The operator of a manipulator steers it by two upright grips in front of a small control box. Design the plate under both. From the middle of the box's rear edge, the box reaches 115 mm forward and 100 mm to each side; it is folded from 3 mm sheet and welded on. The grips are tubes, 26.9 mm outside and 21.7 inside, welded on at 172 mm forward and 83 mm to either side. They must not become closed hollows. Below, a 50 mm wide lug, 10 mm thick, is welded on between 20 and 30 mm forward. A 2 mm cover lies on the box's rear face. A hand presses one grip with 100 N up or down, and the handle gets knocks. 150 a year.

Hands need space between grips and box, so the plate carries the grips on two ears. Each ear is 44 mm wide and ends 22 mm beyond the grip's centre, with 20 mm corners that can't catch a sleeve. The cut-out between them starts 15 mm in front of the box, and its inner corners have the same radius.

I cut it by laser from 6 mm S235. With 100 N on one grip, 42 mm from the ear's root, the ear sees 4.2 N m and 16 MPa at most. The rest is reserve against knocks.

Round the box the plate stands out by 5 mm at sides and rear. This gives a ledge for the weld and shields the cover's edge. Under each grip is a 20 mm hole, smaller than the tube's bore, so the tube's end has full support and stays open.

The model, in CadQuery:

```python
"""Console bottom."""

import cadquery as cq

CONSOLE = (115, 200, 220)
CONSOLE_PLATE_T = 6
CONSOLE_RIM = 5
GRIP_AT = (172, 83)
GRIP_EAR = 22
GRIP_HOLE = 20

half = CONSOLE[1] / 2 + CONSOLE_RIM
notch = (
    cq.Workplane("XY", origin=(CONSOLE[0] + 3 * CONSOLE_RIM, 0, 0))
    .box(GRIP_AT[0], 2 * (GRIP_AT[1] - GRIP_EAR), CONSOLE_PLATE_T, centered=(False, True, False))
)
plate = (
    cq.Workplane("XY", origin=(-CONSOLE_RIM, 0, 0))
    .box(GRIP_AT[0] + GRIP_EAR + CONSOLE_RIM, 2 * half, CONSOLE_PLATE_T, centered=(False, True, False))
    .cut(notch)
    .edges("|Z").edges("not <X").fillet(GRIP_EAR - 2)
    .edges("|Z").edges("<X").fillet(CONSOLE_RIM)
    .faces(">Z").workplane(origin=(0, 0, 0))
    .pushPoints([(GRIP_AT[0], s * GRIP_AT[1]) for s in (-1, 1)])  # the grips are open at both ends
    .hole(GRIP_HOLE)
)

result = plate
```
